- Turns the input of a robot's wrist-roll reducer from a belt pulley behind the elbow.
- Positions x run along the shaft from the wrist centre.
- Front: the reducer's keyed socket, 30 bore, x = 279 to 297. The shaft must plug in from behind and float 2 mm.
- Rear support: ball bearing 30 × 42 × 7, x = 644 to 651.
- Pulley: bore 30, 3 mm key, hub from x = 651, rear end at x = 672; it has no axial hold of its own.
- A second shaft, 20 mm thick, runs inside; its front, up to x = 330, is 22 mm thick. Its bearing, 17 × 26 × 5, sits in this shaft's rear end, x = 680.8 to 685.8.
- Room: a 37 mm passage just ahead of the rear bearing.
- 1.7 N m peak, 3,800 rpm. Dry, enclosed. 800 a year.

Torque hardly matters here; the shaft that runs inside sets the size. A 24 mm bore leaves it 2 mm all round, but only 1 mm at its thicker front, and 32 mm outside leaves 2.5 mm in the passage. Drawn C45 tube gives that bore, so only the ends are turned.

On a span of 0.36 m a steel tube of 32 / 24 mm whirls near 37,000 rpm with simply supported ends, ten times its speed.

The front end is a sliding 30 mm plug with a key. Its shoulder stops 2 mm short of the socket, so the rear bearing alone sets the shaft's place. That bearing sits against the 32 mm shoulder at x = 644. The pulley's hub holds it there, and a snap ring in a groove at x = 672 holds the pulley.

The rear end is bored for the inner shaft's bearing, with 2 mm of wall left. Under the key seats 1.2 mm remains, enough for a key force of 1.7 / 0.015 = 113 N.

The part in build123d (millimetres):

```python
"""Outer shaft. It lies along z, which is the brief's x; z = 0 is the wrist centre."""

import math
from collections import namedtuple
from build123d import *

def on_z(z, x=0, y=0, way=1):
    return Plane((x, y, z), (1, 0, 0), (0, 0, way)).location


Seat = namedtuple("Seat", "at d height fit inner", defaults=(False, 0))
Flat = namedtuple("Flat", "at length width height radius", defaults=(0,))
PITCH = {3: 0.5, 4: 0.7, 5: 0.8, 6: 1, 8: 1.25, 10: 1.5, 12: 1.75, 16: 2}
LEAD_IN = 0.5
SLIP = 0.04
TIGHT_BORE, TIGHT = 0.01, 0.006  # interference of ball bearings in their housings (M6) and on their shafts (k5)
FOREARM = 600
Motor = namedtuple("Motor", "side flange thick length cap pcd screw spigot shaft reach collar key end_screw sockets plug plate")
WRIST_MOTOR = Motor(80, 85, 8, 175, 4, 100, 6, 60, 10, 20, 6.5, (3, 1.2, 10), 4, ((4, -64), (12, -128)), 17, (0, -2, -40, 32, 24))
PULLEY_WIDE = 15
PULLEY_NOSE = 3.5
PULLEY_HUB = (35, 6)
BEARINGS = {"608": (8, 22, 7), "6200": (10, 30, 9), "6704": (20, 27, 4), "6803": (17, 26, 5), "6806": (30, 42, 7), "6900": (10, 22, 6), "6903": (17, 30, 7), "6810": (50, 65, 7), "6814": (70, 90, 10)}
BEARING_BORE = {name: outer - TIGHT_BORE for name, (_, outer, _) in BEARINGS.items()}
Snap = namedtuple("Snap", "d groove thick wide")  # snap rings without lugs: SB for bores, SW for shafts
SW_17 = Snap(17, 16.4, 1.2, 1.75)
SW_30 = Snap(30, 29.2, 1.5, 2.3)
SNAP_PLAY = 0.1
KEY_WIDE = 3
KEY_LONG = 10
KEY_DEEP = 1.8


def snap_groove(at, ring):
    """The groove of a snap ring that bears on a place."""
    return Seat(at, ring.groove, ring.thick + SNAP_PLAY) if ring.groove > ring.d else Seat(at, ring.d + 1, ring.thick + SNAP_PLAY, inner=ring.groove)


BELT_BOX_FRONT = 47
BELT_BOX_BACK = 110
OUTER_PULLEY = FOREARM + BELT_BOX_FRONT + WRIST_MOTOR.collar + PULLEY_NOSE
REAR_SNAP = OUTER_PULLEY - PULLEY_HUB[1]
REAR_BEARING = REAR_SNAP - BEARINGS["6806"][2]
MOTOR_PLATE_THICK = 8
MIDDLE_PULLEY = FOREARM + BELT_BOX_BACK + MOTOR_PLATE_THICK - WRIST_MOTOR.collar - PULLEY_NOSE - PULLEY_WIDE
MIDDLE_SNAP = MIDDLE_PULLEY - PULLEY_HUB[1] - SW_17.thick
PULLEY_BEARING = MIDDLE_SNAP - BEARINGS["6803"][2]
GENERATOR_END = 297
PLUG_LONG = 18
PLUG_FLOAT = 2
OUTER_SEAT = 30
OUTER_BORE = 24
OUTER_SHAFT = [(OUTER_SEAT - SLIP / 2, GENERATOR_END + PLUG_FLOAT - PLUG_LONG, GENERATOR_END + PLUG_FLOAT), (32, GENERATOR_END + PLUG_FLOAT, REAR_BEARING), (OUTER_SEAT + TIGHT, REAR_BEARING, MIDDLE_SNAP)]


def corners(points):
    """Each corner of a polygon as one point, or as start, middle and end of an arc where a third number gives its radius."""
    found = []
    for before, (x, y, *radius), after in zip([points[-1], *points], points, [*points[1:], points[0]]):
        tip = Vector(x, y)
        if not radius:
            found.append([tip])
            continue
        u, v = ((Vector(*p[:2]) - tip).normalized() for p in (before, after))
        half = math.acos(u.dot(v)) / 2
        reach, bulge = radius[0] / math.tan(half), radius[0] / math.sin(half) - radius[0]
        found.append([tip + u * reach, tip + (u + v).normalized() * bulge, tip + v * reach])
    return found


def outline(points):
    area = sum(a[0] * b[1] - a[1] * b[0] for a, b in zip(points, [*points[1:], points[0]]))
    found = corners(points if area > 0 else points[::-1])
    edges = []
    for corner, following in zip(found, [*found[1:], found[0]]):
        edges += [Edge.make_three_point_arc(*corner)] if len(corner) == 3 else []
        edges.append(Edge.make_line(corner[-1], following[0]))
    return Face(Wire(edges))


def oblong(length, width, radius=0):
    with BuildSketch() as sketch:
        if 2 * radius >= width:
            SlotOverall(length, width)
        elif radius:
            RectangleRounded(length, width, radius)
        else:
            Rectangle(length, width)
    return sketch.face()


def turned(profile, at=Location(), mode=Mode.ADD):
    """Revolves a profile of (radius, height) about the z axis of a place."""
    revolve(at * Plane.XZ.location * outline(profile), Axis(at), mode=mode)


def prism(face, start, end, at=Location(), mode=Mode.ADD):
    extrude(at * Pos(0, 0, start) * face, end - start, dir=Plane(at).z_dir, mode=mode)


def drill_size(holes):
    return {"drill": holes.d, "ream": round(holes.d - (0.2 if holes.d <= 13 else 0.5), 1), "tap": round(holes.d - PITCH.get(holes.d, 0) + 0.01, 1)}[holes.kind]


def drill_depth(holes):
    """How deep the drill's full diameter goes: past the thread or the reamed length of a blind hole."""
    return holes.depth + (0 if holes.through else {"drill": 0, "ream": 1, "tap": 1.7 * PITCH.get(holes.d, 0)}[holes.kind])


def machine(cuts=None, holes=None):
    """Takes the seats, flats and holes of a piece's tables out of the part being built."""
    for cut in (cuts or {}).values():
        if isinstance(cut, Flat):
            prism(oblong(cut.length, cut.width, cut.radius), 0, cut.height, cut.at, Mode.SUBTRACT)
            continue
        r, top = cut.d / 2, cut.height
        mouth = [(r, top - LEAD_IN), (r + LEAD_IN, top)] if cut.fit else [(r, top)]
        turned([(cut.inner / 2, 0), (r, 0), *mouth, (cut.inner / 2, top)], cut.at, Mode.SUBTRACT)
    for group in (holes or {}).values():
        r, core, deep = group.d / 2, drill_size(group) / 2, drill_depth(group)
        mouth = [(0, group.sink[1]), (group.sink[0] / 2, group.sink[1]), (group.sink[0] / 2, 0)] if group.sink else [(0, 0)]
        end = [(0, -deep)] if group.through else [(core, -group.depth), (core, -deep), (0, -deep - 0.6 * core)][2 * (core == r):]
        tool = Solid.revolve(Plane.XZ.location * outline([*mouth, (r, 0), (r, -group.depth), *end]), 360, Axis.Z)
        add([at * tool for at in group.places], mode=Mode.SUBTRACT)


def shaft_profile(lands, inner=0, edge=0.3):
    """The turned outline of a stepped shaft, with a chamfer at each end."""
    points = [(d / 2, z) for d, start, end in lands for z in (start, end)]
    (r0, z0), (r1, z1) = points[0], points[-1]
    return [(inner / 2, z0), (r0 - edge, z0), (r0, z0 + edge), *points[1:-1], (r1, z1 - edge), (r1 - edge, z1), (inner / 2, z1)]


def radial(radius, z):
    """A place on a shaft's +x side, with its own x along the shaft."""
    return Plane((radius, 0, z), (0, 0, 1), (1, 0, 0)).location


def key_seat(z, d=10):
    return Flat(radial(d / 2 - KEY_DEEP, z), KEY_LONG, KEY_WIDE, KEY_DEEP + 0.5, KEY_WIDE / 2)


OUTER_CUTS = {"front key seat": key_seat(GENERATOR_END - 8, OUTER_SEAT), "rear key seat": key_seat(OUTER_PULLEY + PULLEY_WIDE / 2, OUTER_SEAT)}
OUTER_TURNED = {"snap groove": snap_groove(on_z(OUTER_PULLEY + PULLEY_WIDE), SW_30), "bearing seat": Seat(on_z(PULLEY_BEARING), BEARING_BORE["6803"], BEARINGS["6803"][2], True)}
lands = OUTER_SHAFT
inner = OUTER_BORE
cuts = OUTER_TURNED | OUTER_CUTS
holes = None

with BuildPart() as part:
    turned(shaft_profile(lands, inner))
    machine(cuts, holes)

result = part.part
```
